- Closes the underside of a robot arm's foot, over the supply plugs, and comes off for service.
- Datum: the foot's mounting face, which stands on a flat steel plate. Nothing may project past it.
- The foot has a round recess 115 mm across and 4 mm deep. Its floor has a 91 mm opening.
- An O-ring 95 × 2 mm lies round the opening, in a seat 99.2 mm across and 1.5 mm deep below the recess floor.
- Six M3 threads, 5 mm long and open into the foot's inside, on a 107 mm circle, evenly spaced.
- Carries only the O-ring's push. Dust and coolant splashes, IP54.
- 800 a year.

The plate has to press an O-ring evenly and stay inside a 4 mm recess, screw heads included. A flat disc does that. I make it 2 mm thick: a button-head M3 is 1.65 mm high, so plate and head take 3.65 mm and stay 0.35 mm clear of the stand.

The disc is 114 mm across, which leaves 0.5 mm all round in the recess. Six 3.4 mm holes match the threads. They lie outside the O-ring but open into the foot, so thread lock on the screws has to seal them. With the plate flat on the recess floor, the 2 mm cord is squeezed to 1.5 mm, or 25%.

The outline is all there is to make, so it is laser cut from 5052-H32 sheet, tumbled to take off the burr, and anodised against coolant. Turning or milling would add nothing, since the sheet's own surface is smooth enough for the seal.

CAD program (build123d, mm):

```python
"""Base plate. Z = 0 is the face that lies on the recess floor, 4 mm above the foot's mounting face, and Z points down, out of the foot.
Only BASE_THREADS is given from the mounting face, with Z up into the foot."""

import math
from types import SimpleNamespace
from build123d import *

COARSE = {2.5: 0.45, 3: 0.5, 4: 0.7, 5: 0.8, 6: 1, 8: 1.25}
CLEAR = {2.5: 2.9, 3: 3.4, 4: 4.5, 6: 6.6, 8: 9}


def polar(r, angle):
    return r * math.cos(math.radians(angle)), r * math.sin(math.radians(angle))


def circle_of(count, d, start=0):
    return [polar(d / 2, start + 360 * k / count) for k in range(count)]


def holes(plane, spots, top, d, depth, kind="drill", through=False, head=None, pitch=None, sink=0, runout=3):
    """Like holes that go down into a plane from the height top. kind: drill, ream or tap; head: a counterbore's diameter and depth; sink: a countersink's diameter;
    runout: pitches drilled past a blind thread."""
    pitch = pitch or COARSE.get(d)
    core = round(d - pitch, 2) if kind == "tap" else d - 0.2 if kind == "ream" else d
    drilled = depth if through or kind == "drill" else depth + (runout * pitch if kind == "tap" else 1)
    return SimpleNamespace(plane=plane, spots=spots, top=top, d=d, depth=depth, kind=kind, through=through, head=head, pitch=pitch, core=core, drilled=drilled, sink=sink)


def facing(origin, way, x_dir=(1, 0, 0)):
    return Plane(origin, x_dir=x_dir, z_dir=way)


DOWN = facing((0, 0, 0), (0, 0, -1))
LEDGE = 9
BASE_RECESS = 4
BASE_PLATE_D = 114
BASE_PLATE = 2
BASE_THREADS = holes(DOWN, circle_of(6, 107, 30), -BASE_RECESS, 3, LEDGE - BASE_RECESS, "tap", through=True)

with BuildPart() as plate:
    with BuildSketch():
        Circle(BASE_PLATE_D / 2)
        with Locations(BASE_THREADS.spots):
            Circle(CLEAR[3] / 2, mode=Mode.SUBTRACT)
    extrude(amount=BASE_PLATE)

result = plate.part
```
